Four of these struts in each drone, 400 a year, join the roof of the spray tank to the hub above it. Below is a plastic boss with an M6 thread 10 mm deep; 98 mm above the boss's face lies the underside of a 3 mm hub plate with a 6.6 mm hole, through which an M6 × 16 screw comes down from inside the hub. The strut has to leave with the tank once that screw is out, and if the other tank mountings gave nothing it would see about 970 N either way in a hard landing, amid spray and washing water.

The 98 mm between boss and plate sets the body's length, and the direction of the screw sets the ends. The top has a female M6 thread, 15 mm deep, so nothing sticks up into the hub and the post drops away with the tank. The bottom is an M6 stud, 8 mm long, which stays in the boss without reaching the end of its thread.

It is a turned part in 6061 with two milled flats, anodised. A body of 12 mm leaves 3 mm of metal round the upper thread and a shoulder that bears on the plate round its hole. A body that is round all over gives a spanner no hold: the stud can't be tightened firmly, and undoing the upper screw against its thread lock can turn the post out of the boss, so that it doesn't surely leave with the tank. So the body has two flats, 10 mm across and 8 mm high, from 10 to 18 mm above the boss's face, where it is solid. A spanner on them tightens the stud, and holds the post while the upper screw is undone.

The weakest place is the undercut beside the stud, 4.6 mm across: 970 N / 16.6 mm² = 58 MPa. The undercut lets the shoulder seat fully on the boss.

CAD program (CadQuery, mm):

```python
"""Tank post."""

import cadquery as cq

ARM_Z = 1072
HUB_GAP = 54
PLATE_T = 3
HUB_UNDER = ARM_Z - HUB_GAP / 2 - PLATE_T
TANK_TOP = 932
BOSS_H = 12
PITCH = 1

BOSS_TOP = TANK_TOP + BOSS_H
POST_L = HUB_UNDER - BOSS_TOP
POST_PROFILE = [
    (0, -8), (2.4, -8), (3, -7.4), (3, -1.5), (2.3, -1.5), (2.3, 0),
    (6, 0), (6, POST_L), (0, POST_L),
]
FLATS, FLATS_FROM, FLATS_H = 10, 10, 8  # for a spanner, below the upper thread

post = cq.Workplane("XZ").polyline(POST_PROFILE).close().revolve(360, (0, 0), (0, 1))

# A tapped hole, its core drilled three pitches deeper.
post = (
    post.faces(">Z")
    .workplane(origin=(0, 0, POST_L))
    .hole(6 - PITCH, 15 + 3 * PITCH)
    .cut(cq.Workplane("XY", origin=(0, 0, POST_L)).circle(6 / 2).extrude(-15))
)

flats = (
    cq.Workplane("XY", origin=(0, 0, FLATS_FROM))
    .pushPoints([(0, -FLATS), (0, FLATS)])
    .rect(12, FLATS)
    .extrude(FLATS_H)
)

result = post.cut(flats)
```
